Under the deck of a wire shelf, this piece runs lengthwise and shares a load on one deck wire with the wires beside it. The 42 deck wires are 3.8 mm thick, cross it every 19.6 mm out to 402 mm either side of its middle, and rest on it; beyond them its ends are carried by 6.35 mm side rods whose axes are 444 mm from the middle and whose undersides are level with the tops of the deck wires. The shelf holds 2,670 N evenly spread, most of which goes to trusses along its middle and edges, and 40,000 pieces a year are wanted for damp-wiped stores.

To share load, the piece must be clearly stiffer than the wires on it. A 6.35 mm S355 rod is (6.35/3.8)⁴ = 7.8 times as stiff in bending as a deck wire. It could not carry the deck alone over its length, and does not have to.

The deck wires lie on its top, while the side rods start one deck-wire thickness higher. So each end is cranked up 3.7 mm between 419 and 434 mm from the middle, beyond the last deck wire, and then runs level under the side rod. Every joint is then a plain crossing of two round wires, which suits resistance welding.

A wire former makes both cranks with one 12 mm radius. The ends finish flush with the outer face of the side rods, 447 mm from the middle, with a 0.5 mm chamfer so that nothing sharp stands out.

The model, in FreeCAD:

```python
"""Support rod."""

import math

import FreeCAD as App
import Part
from FreeCAD import Vector

POST_X = 438
ROD_D = 6.35
ROD_OUT = 6
TRUSS_X = POST_X + ROD_OUT
DECK_D = 3.8
SET_DOWN = 0.045
SUPPORT_D = ROD_D
SUPPORT_CRANK = (419, 434)
CRANK_R = 12
WIRE_EDGE = 0.5  # chamfer on the free ends of wires


def rounded(points, radius):
    """A wire through the points, with an arc at each inner corner."""
    edges = []
    start = points[0]
    for before, corner, after in zip(points, points[1:], points[2:]):
        u = (before - corner).normalize()
        v = (after - corner).normalize()
        half_turn = (math.pi - u.getAngle(v)) / 2
        setback = radius * math.tan(half_turn)
        arc_start = corner + u * setback
        arc_end = corner + v * setback
        arc_mid = corner + (u + v).normalize() * (radius / math.cos(half_turn) - radius)
        edges.append(Part.LineSegment(start, arc_start).toShape())
        edges.append(Part.Arc(arc_start, arc_mid, arc_end).toShape())
        start = arc_end
    edges.append(Part.LineSegment(start, points[-1]).toShape())
    return Part.Wire(edges)


def cranked(crank, rise, end):
    half = [(crank[0], 0), (crank[1], rise), (end, rise)]
    corners = [(-x, 0, z) for x, z in reversed(half)] + [(x, 0, z) for x, z in half]
    return rounded([Vector(*p) for p in corners], CRANK_R)


def support_rod_path():
    """It carries the deck wires, and its ends lie under the upper side rods."""
    return cranked(SUPPORT_CRANK, DECK_D - 2 * SET_DOWN, TRUSS_X + ROD_D / 2)


path = support_rod_path()
d = SUPPORT_D

start = Vector(-(TRUSS_X + ROD_D / 2), 0, DECK_D - 2 * SET_DOWN)
profile = Part.Wire([Part.makeCircle(d / 2, start, Vector(1, 0, 0))])
rod = path.makePipeShell([profile], True, False)

# the only flat faces are the two ends
end_edges = [f.Edges[0] for f in rod.Faces if isinstance(f.Surface, Part.Plane)]
result = rod.makeChamfer(WIRE_EDGE, end_edges)

Part.show(result)
```
